Tiles are pushed against this fence on a tile cutter, and it guides the ruler for strip widths. Measure from the foot of its tile face on the cut line, at deck height. Tiles lie on pads 5 mm high. A ridge, 4 mm wide and 5 mm high, runs 7 mm in under the face and starts again 75 mm behind it. The scoring wheel, 22 mm across, runs out over the fence until its centre is 27 mm behind the face and its rim 8 mm above the deck; the leg that holds it is 16 mm wide. Two M6 screws, 15 mm behind the face and 55 mm either side of the cut, hold the fence, which is squared on them. A ruler, 36.1 mm wide and 5 mm thick, slides across, centred 51 mm behind the face. Two M6 knobs with square nuts clamp it: one 67 mm to the far side, the other 80 mm to the near side and free to travel 114 mm inward. The deck is 190 mm wide, with 78 mm free behind the face but for the ridge. 8,000 a year.

Channels, slots and a guide in one flat piece suit die casting, in aluminium A380. It is tumbled and left bare, since the ruler slides on it.

It is 186 mm long and 72.5 mm deep. The front bar is 11.5 mm high, so it stands 6.5 mm above the pads and catches the thinnest tile. The bar is interrupted for 20 mm at the cut, where the casting is only 7 mm high: the wheel passes 1 mm above it. The bar's 33 mm depth and the ruler's bevelled edge keep the ruler clear of the wheel at its furthest point.

The ruler runs on a 7 mm ledge between the bar and a low lip, 36 mm apart at the foot; draft on both pieces gives it about 0.25 mm of play. Channels underneath keep the square nuts from turning, and the near one is long enough for the knob's travel.

The screw heads are sunk, and their 6.6 mm holes leave play for squaring. Hollows keep most walls near 3.5 mm, and a notch takes the ridge's end.

The part in FreeCAD (millimetres):

```python
"""Fence."""

import FreeCAD as App
import Part
from FreeCAD import Vector
from math import radians, tan

DRAFT, CORE_DRAFT = 1.5, 3  # degrees: on the body and the bar, and in the nut channels and the ridge's notch
CLEAR_M6 = 6.6
TAP_M6 = 6
SINK_M6 = 11
RIDGE_W = 4
PAD_T = 5
RIDGE_GAP = (-7, -75)  # from the fence's face: the ridge is cut away under the fence
NOTCH_W, NOTCH_H = RIDGE_W + 2, PAD_T + 0.4  # clears the ridge
FENCE_L = 186
FENCE_H = 11.5
FENCE_LEDGE = 7
FENCE_LIP = 3
FENCE_WALL = 3.5
WHEEL_GROOVE = 20
FENCE_BAR = 33
FENCE_SCREW_X, FENCE_SCREW_Y, FENCE_SEAT, INDEX_Y = -15, 55, 5, 82
KNOB_Y, KNOB_SLIDE = (-80, 67), 114  # the ruler takes the near knob along, whose nut slides under the fence
NUT_WAY = 10.4
NUT_LIP = 2
RULER_WAY = 36
RULER_X = -FENCE_BAR - RULER_WAY / 2
TICK_W = 0.4
TICK_DEPTH = 0.25
STUD_PLAY = 0.2
STUD_SLOT = TAP_M6 + 2 * STUD_PLAY

X_AXIS, Y_AXIS, Z_AXIS = Vector(1, 0, 0), Vector(0, 1, 0), Vector(0, 0, 1)


def slope(length, angle=DRAFT):
    return length * tan(radians(angle))


def wedge(x0, x1, y0, y1, z, height, inset_x, inset_y):
    """A sharp block on z, whose sides lean in by the insets at the top."""
    solid = Part.makeWedge(
        x0, 0, -y1, inset_y - y1, x0 + inset_x,
        x1, height, -y0, -y0 - inset_y, x1 - inset_x,
    )
    return solid.rotated(Vector(0, 0, 0), X_AXIS, 90).translated(Vector(0, 0, z))


def block(x0, x1, y0, y1, radius, z, height, taper):
    """A drafted block on z, with round upright corners."""
    inset = slope(height, taper)
    left, right, front, back = x0 + radius, x1 - radius, y0 + radius, y1 - radius
    parts = [wedge(x0, x1, front, back, z, height, inset, 0)]
    for x, y, angle in ((right, back, 0), (left, back, 90), (left, front, 180), (right, front, 270)):
        centre = Vector(x, y, z)
        corner = Part.makeCone(radius, radius - inset, height, centre, Z_AXIS, 90)
        parts.append(corner.rotated(centre, Z_AXIS, angle))
    return wedge(left, right, y0, y1, z, height, 0, inset).multiFuse(parts).removeSplitter()


def round_top(solid, radius):
    """Fillets the edges of the top face."""
    top = max(solid.Faces, key=lambda face: face.CenterOfMass.z)
    return solid.makeFillet(radius, top.Edges)


def mirrored(solid):
    """The same solid at the fence's other end."""
    return solid.mirror(Vector(0, 0, 0), Y_AXIS)


width, lean = FENCE_BAR + RULER_WAY + FENCE_LIP + 0.5, slope(FENCE_LEDGE)
half, (near, far) = FENCE_L / 2, KNOB_Y

fence = block(-width, 0, -half, half, 1.5, 0, FENCE_LEDGE, DRAFT)

# the bar, either side of the wheel's groove
bar_end = block(-FENCE_BAR, -lean, WHEEL_GROOVE / 2, half - lean, 1.5, FENCE_LEDGE, FENCE_H - FENCE_LEDGE, DRAFT)
bar_end = round_top(bar_end, 0.8)

# guides the ruler
guide_x, guide_y = RULER_X - RULER_WAY / 2, (FENCE_L - 6) / 2
guide = wedge(guide_x - FENCE_LIP, guide_x, -guide_y, guide_y, FENCE_LEDGE, 3, slope(3, 2), slope(3, 2))
fence = fence.multiFuse([bar_end, mirrored(bar_end), guide]).removeSplitter()

beside = NUT_WAY / 2 + FENCE_WALL
ledges = [(FENCE_WALL - width, RULER_X - beside, FENCE_LEDGE), (RULER_X + beside, -FENCE_BAR, FENCE_LEDGE)]
bar = (FENCE_WALL - FENCE_BAR, -FENCE_WALL, FENCE_H)
for (x0, x1, top), y0, y1 in (
    *[(ledge, 2, half - FENCE_WALL) for ledge in ledges],
    (bar, WHEEL_GROOVE / 2 + 2, FENCE_SCREW_Y - 8),
    (bar, FENCE_SCREW_Y + 8, half - FENCE_WALL),
    ((bar[0], FENCE_SCREW_X - 8, FENCE_H), FENCE_SCREW_Y - 6, FENCE_SCREW_Y + 6),
):
    hollow = round_top(block(x0, x1, y0, y1, 2, 0, top - FENCE_WALL, 4), 1)
    fence = fence.cut(hollow).cut(mirrored(hollow))

# a channel for each nut and a slot for its stud
for y, slide in ((near + KNOB_SLIDE / 2, KNOB_SLIDE), (far, 0)):
    depth = FENCE_LEDGE - NUT_LIP
    flare = slope(depth, CORE_DRAFT)
    channel_x, channel_y = NUT_WAY / 2 + flare, (NUT_WAY + slide + 1) / 2 + flare
    channel = wedge(
        RULER_X - channel_x, RULER_X + channel_x, y - channel_y, y + channel_y, 0, depth, flare, flare
    )
    stud_r = STUD_SLOT / 2 + slope(NUT_LIP, 4)
    if slide:
        end = Part.makeCone(
            stud_r, STUD_SLOT / 2, NUT_LIP, Vector(RULER_X, y + slide / 2, depth), Z_AXIS, 180
        )
        slot = wedge(
            RULER_X - stud_r, RULER_X + stud_r, y - slide / 2, y + slide / 2,
            depth, NUT_LIP, slope(NUT_LIP, 4), 0,
        )
        slot = slot.multiFuse([end, end.rotated(Vector(RULER_X, y, depth), Z_AXIS, 180)]).removeSplitter()
    else:
        slot = Part.makeCone(stud_r, STUD_SLOT / 2, NUT_LIP, Vector(RULER_X, y, depth))
    fence = fence.cut(channel).cut(slot)

for y in (-FENCE_SCREW_Y, FENCE_SCREW_Y):
    clearance = Part.makeCone(CLEAR_M6 / 2 + 0.4, CLEAR_M6 / 2, FENCE_SEAT, Vector(FENCE_SCREW_X, y, 0))
    sink = Part.makeCone(
        SINK_M6 / 2 - 0.2, SINK_M6 / 2 + 0.2, FENCE_H - FENCE_SEAT, Vector(FENCE_SCREW_X, y, FENCE_SEAT)
    )
    fence = fence.cut(clearance.fuse(sink))

# takes the ridge's end
notch_x, notch_y = 2 - RIDGE_GAP[0], (NOTCH_W + 0.5) / 2
fence = fence.cut(block(-notch_x, notch_x, -notch_y, notch_y, 1, 0, NOTCH_H, CORE_DRAFT))

# the index, at the end that the ruler never leaves
profile = Part.makePolygon([
    Vector(-FENCE_BAR, INDEX_Y, FENCE_H - TICK_DEPTH),
    Vector(-FENCE_BAR, INDEX_Y + TICK_W / 2, FENCE_H),
    Vector(-FENCE_BAR, INDEX_Y - TICK_W / 2, FENCE_H),
    Vector(-FENCE_BAR, INDEX_Y, FENCE_H - TICK_DEPTH),
])
tick = Part.Face(profile).extrude(Vector(10, 0, 0))
fence = fence.cut(tick)

result = fence
Part.show(result)
```
